This shaft carries torque from a worm wheel, through an overload clutch, to both cheeks of a prosthetic finger or thumb joint. Take z along it, with zero at the wheel's middle.

- Wheel: 6 mm bore, 4.8 wide; turns on the shaft when the clutch slips.
- Clutch ring: 6.5 mm hexagon, back face at z = 4.0.
- Two disc springs, 12 × 6.2 × 0.6: on the shaft between wheel and nut, each 0.8 high as fitted, z = −4.0 to −2.4.
- Nut: M6 × 0.5, z = −5.5 to −4.0. It loads the stack with up to 490 N, and its outside runs in the bush on that side.
- Bush on the other side: 9.5 mm bore, z = 4.2 to 5.7.
- Cheek caps: slots 5.4 × 3.5 with floors at z = ±7.2, each held by a countersunk M2 × 4 screw whose head is flush at ±8.4.

Torque reaches 3 N m when the clutch clicks. Grease inside, some sweat at the ends. Build 300 a year.

Everything slides on from the nut's end, so beyond the M6 thread come a 5.97 mm wheel seat, a 6.45 mm hexagon, then a 9.47 mm journal whose shoulder backs the clutch ring at z = 4. Only one journal is needed, since the nut forms the other.

It is turned from 420 stainless, with hexagon and flats milled, then hardened to 48 HRC. Journal and wheel seat are ground, because bronze runs on them.

Each end has two flats 3.47 mm apart for its cap. With 3 N m shared by two ends, torsion there is about 1,500 N mm ÷ (0.23 × 5.3 × 3.47²) = 100 MPa, and a little more with the rounded sides and the screw hole, which hardened steel bears easily. The M2 holes are tapped 3.4 mm deep. Their mouths are countersunk to clear the screw heads, so that these seat in the caps and clamp them.

The model, in CadQuery:

```python
"""Axle."""

import math
import cadquery as cq

LEAD_IN = 0.3
PLAY = 0.03
GAP = 0.05
WHEEL_W = 4.8
CLUTCH_BACK = 4
CLUTCH_HEX = 6.5
DISCS = 2
DISC_FITTED = 0.8
BUSH_OUTER = 5.7
AXLE_D, AXLE_HALF, AXLE_END_D, AXLE_FLATS, AXLE_TAP, JOURNAL_D = 6, 7.2, 5.3, 3.5, 3.4, 9.5
M2 = 2

WHEEL_FACE = WHEEL_W / 2
NUT_FACE = -WHEEL_FACE - DISCS * DISC_FITTED
NUT_THREAD = (-BUSH_OUTER, NUT_FACE + 0.6)  # on the axle
AXLE = [(0, -AXLE_HALF), (AXLE_END_D - 0.4, -AXLE_HALF), (AXLE_END_D, 0.2 - AXLE_HALF), (AXLE_END_D, -BUSH_OUTER), (AXLE_D, 0.2 - BUSH_OUTER),
        (AXLE_D, NUT_THREAD[1]), (AXLE_D - PLAY, NUT_THREAD[1]),
        (AXLE_D - PLAY, WHEEL_FACE + 0.1), (CLUTCH_HEX + 0.8, WHEEL_FACE + 0.1), (CLUTCH_HEX + 0.8, CLUTCH_BACK), (JOURNAL_D - PLAY, CLUTCH_BACK),
        (JOURNAL_D - PLAY, BUSH_OUTER - 0.15), (JOURNAL_D - PLAY - 0.3, BUSH_OUTER), (AXLE_END_D, BUSH_OUTER), (AXLE_END_D, AXLE_HALF - 0.2), (AXLE_END_D - 0.4, AXLE_HALF), (0, AXLE_HALF)]

piece = (
    cq.Workplane("XZ")
    .polyline([(d / 2, z) for d, z in AXLE])
    .close()
    .revolve(360, (0, 0, 0), (0, 1, 0))
)

around_hexagon = (
    cq.Workplane("XY")
    .circle(JOURNAL_D)
    .polygon(6, 2 * (CLUTCH_HEX - GAP) / math.sqrt(3))
    .extrude(CLUTCH_BACK)
)
piece = piece.cut(around_hexagon)

beside_flats = (
    cq.Workplane("XY")
    .workplane(offset=BUSH_OUTER)
    .rarray(1, AXLE_FLATS - PLAY + AXLE_D, 1, 2)
    .rect(2 * AXLE_D, AXLE_D)
    .extrude(AXLE_HALF)
    .mirror("XY", union=True)
)
piece = piece.cut(beside_flats)

for end in (">Z", "<Z"):
    # the lead-in clears the screw's head, which so seats in the cap
    piece = piece.faces(end).workplane(origin=(0, 0, 0)).cskHole(M2, M2 + 2 * LEAD_IN, 90, AXLE_TAP)

result = piece
```
